Both ends of a three-cell AA pack need a contact that carries the current out to a wire. It sits in a toy's moulded battery holder, and the same piece should serve at plus and minus.

From the bay floor, on the cell's axis: the axis is 7.25 mm up. Bay walls are 14.8 mm apart at the rim, 14.7 mm up, and lean in at 0.6° a side toward the floor. Ribs hold the contact upright in a gap of 0.36 mm. It is pressed in from above. The floor is 1.2 mm thick with a slot 3.2 × 1.2 mm, and below it are 2.6 mm of free height, where a thin insulated wire, 1.1 mm outside, is soldered on.

At the minus end a spring of 4.95 mm inside diameter is soldered on and pushes with up to 11 N. Current reaches 1.8 A. We need 40,000 a year.

The wire joins below the floor and the cell above it, so the plate carries its own tab down through the slot. The tab is 2.6 mm wide and 3.5 mm long. It stands 2.3 mm out below the floor, inside the 2.6 mm available. A 1 mm eye takes the stripped wire before soldering.

Everything lies in one plane apart from the pip, so a progressive die makes it from 0.4 mm steel without a bend. Nickel plating keeps the contact clean and takes solder.

One pip on the cell's axis suits both ends. It stands 0.6 mm high to meet a plus pole, and its 4.8 mm foot centres the spring at the minus end.

The body is 14.2 mm wide and slides between the walls. Only the two barbs, 4 mm above the floor, bite into them, by 0.09 mm each. Their square upper edges hold the plate when a cell is pulled out.

CAD program (OpenSCAD, mm):

```openscad
// Terminal plate.

$fn = 96;
eps = 0.01;

DRAFT = 0.6;
HOLDER_H = 20;
BAY_W = 14.8;
FLOOR_Z = 5.3;
CELL_D = 14.5;
PLATE_T = 0.4;
PLATE_W = 14.2;
PLATE_H = 12.2;
PLATE_R = 1;
// a barb on each edge of a plate bites into the bay's wall
TOOTH_AT = 4;
TOOTH_RAMP = 1.5;
TOOTH_BITE = 0.09;
PIP_D = 3.6;
PIP_H = 0.6;
TAB_W = 2.6;
TAB_L = 3.5;
TAB_HOLE = 1;

low = -CELL_D / 2;
TAB_EYE = [0, low - TAB_L + TAB_W / 2];

// A rectangle centred on x, standing on y = 0, with rounded corners.
module rounded(w, h, r) {
    offset(r) offset(delta = -r)
        translate([-w / 2, 0]) square([w, h]);
}

// A contact plate in the flat: the cell's axis at y = 0, the floor below it.
module plate_outline() {
    edge = PLATE_W / 2;
    tooth = low + TOOTH_AT;
    tip = BAY_W / 2 - (HOLDER_H - FLOOR_Z - TOOTH_AT) * tan(DRAFT) + TOOTH_BITE;

    translate([0, low]) rounded(PLATE_W, PLATE_H, PLATE_R);
    translate([0, low - TAB_L]) rounded(TAB_W, TAB_L + PLATE_R, PLATE_R / 2);
    polygon([
        [edge, tooth - TOOTH_RAMP], [tip, tooth - PLATE_T], [tip, tooth],
        [-tip, tooth], [-tip, tooth - PLATE_T], [-edge, tooth - TOOTH_RAMP]
    ]);
}

difference() {
    union() {
        linear_extrude(PLATE_T) difference() {
            plate_outline();
            translate(TAB_EYE) circle(d = TAB_HOLE);
        }
        translate([0, 0, PLATE_T])
            cylinder(r1 = PIP_D / 2 + PIP_H, r2 = PIP_D / 2, h = PIP_H);
    }
    // the pip is hollow from below
    translate([0, 0, -eps])
        cylinder(r1 = PIP_D / 2 + PIP_H + eps, r2 = PIP_D / 2, h = PIP_H + eps);
}
```
